- Covers a window in the flank of a robot's base. A shelf with the measuring board and battery hangs on its inner side, and comes out with it like a drawer.
- Datum: the window's centre, seen from outside; x along the base, y up.
- Window: 150 × 58 mm, with a 2 mm gasket round it.
- Base: M4 threads at x −81, −10 and 60 mm, y ±35 mm.
- Shelf flange: two M4 screws at (17, 2) and (−47, 2), and an M6 earth screw at (−15, 1), all put in from inside.
- Below, the base's foot begins 44 mm under the centre.
- Shelf: 310 mm long; about 0.5 kg with its load.
- Dust, splashes and knocks from outside.
- 400 wanted per year.

This is a flat plate with holes, so it is laser-cut from DC01 sheet. No mould or die is needed.

At 174 × 82 mm it overlaps the window by 12 mm all round, which gives the gasket its width. Its lower edge stays 3 mm above the foot. The six M4 clearance holes match the base.

The shelf's screws come from inside, and nuts outside would stand proud. So the plate itself is tapped. Its thickness of 4 mm gives an M4 screw nearly six turns of thread and the M6 earth screw four. The shelf's weight needs far less: 0.5 × 9.81 × 0.155 = 0.8 N m.

The corners have a 5 mm radius. The plate is tumbled to take the sharp edge off, as hands hold it when the drawer is pulled, and then painted. The three threads are plugged meanwhile: paint in them would jam the screws, and could cut the hatch off from its earth screw.

The model, in build123d:

```python
"""Hatch."""

import math
from build123d import *

DRAFT = 1.5
CLEARANCE = {3: 3.4, 4: 4.5, 5: 5.5, 6: 6.6, 8: 9, 10: 11, 12: 13.5}
SOCKET_PLATE = (174, 112, 3)
FLANK_SCREWS = (-81, 0, 81), (-81, -10, 60)  # x of the screws, the same along upper and lower edge: first of a plate on the base's other flank, then of the hatch
HATCH = (174, 82, 4)
SHELF_AT = (-15, -14)
SHELF_SCREWS = [(-32, 16), (32, 16)]
SHELF_EARTH = (0, 15)


def outline(circles, grow=0):
    """The face inside tangents and arcs round a list of corners."""
    circles = [(x, y, r + grow if r else 0) for x, y, r in circles]
    tangents = []
    for (x0, y0, r0), (x1, y1, r1) in zip(circles, circles[1:] + circles[:1]):
        normal = math.atan2(y1 - y0, x1 - x0) - math.acos((r0 - r1) / math.hypot(x1 - x0, y1 - y0))
        way = Vector(math.cos(normal), math.sin(normal))
        tangents.append((Vector(x0, y0) + way * r0, Vector(x1, y1) + way * r1))
    edges = []
    for (start, end), (onward, _) in zip(tangents, tangents[1:] + tangents[:1]):
        edges.append(Edge.make_line(start, end))
        if (onward - end).length > 1e-6:
            edges.append(Edge.make_tangent_arc(end, end - start, onward))
    return Face(Wire(edges))


def oblong(width, height, radius, at=(0, 0), angle=0):
    """The corners of a rounded rectangle."""
    points = [Vector(x * (width / 2 - radius), y * (height / 2 - radius)).rotate(Axis.Z, angle) for x, y in ((1, 1), (-1, 1), (-1, -1), (1, -1))]
    return [(at[0] + p.X, at[1] + p.Y, radius) for p in points]


def prism(face, start, end, draft=0, on=Plane.XY, mode=Mode.ADD, edge=0):
    """An extrusion from start to end, narrowing by the draft, its far edge rounded."""
    with BuildPart(mode=Mode.PRIVATE) as body:
        extrude(face if face.normal_at().Z > 0 else -face, abs(end - start), taper=draft)
        if edge:
            fillet(body.faces().sort_by(Axis.Z)[-1].edges(), edge)
    add(on.offset(start).location * (body.part if end > start else body.part.mirror(Plane.XY)), mode=mode)


def boss(radius, start, end, at=((0, 0),), on=Plane.XY, mode=Mode.ADD, draft=DRAFT):
    """Round bosses that narrow from start to end."""
    tip = radius - abs(end - start) * math.tan(math.radians(draft))
    way = on.z_dir * math.copysign(1, end - start)
    add([Solid.make_cone(radius, tip, abs(end - start), Plane(on.from_local_coords((x, y, start)), x_dir=on.x_dir, z_dir=way)) for x, y in at], mode=mode)


def rod(diameter, start, end, at=((0, 0),), on=Plane.XY, mode=Mode.ADD):
    add([Solid.make_cylinder(diameter / 2, abs(end - start), Plane(on.from_local_coords((x, y, min(start, end))), x_dir=on.x_dir, z_dir=on.z_dir)) for x, y in at], mode=mode)


def bore(diameter, start, end, at=((0, 0),), on=Plane.XY, lead_in=0):
    """Holes from their mouth at start to end."""
    rod(diameter, start, end, at, on, Mode.SUBTRACT)
    if lead_in:
        boss(diameter / 2 + lead_in, start, start + math.copysign(lead_in, end - start), at, on, Mode.SUBTRACT, 45)


SOCKET_PLATE_SCREWS, HATCH_SCREWS = ([(x, side * (height / 2 - 6)) for x in row for side in (-1, 1)] for row, (_, height, _) in zip(FLANK_SCREWS, (SOCKET_PLATE, HATCH)))

with BuildPart() as hatch:
    prism(outline(oblong(*HATCH[:2], 5)), 0, HATCH[2])
    bore(CLEARANCE[4], 0, HATCH[2], HATCH_SCREWS)
    bore(4, 0, HATCH[2], [(SHELF_AT[0] + x, SHELF_AT[1] + y) for x, y in SHELF_SCREWS])
    bore(6, 0, HATCH[2], [SHELF_EARTH], Plane((*SHELF_AT, 0)))

result = hatch.part
```
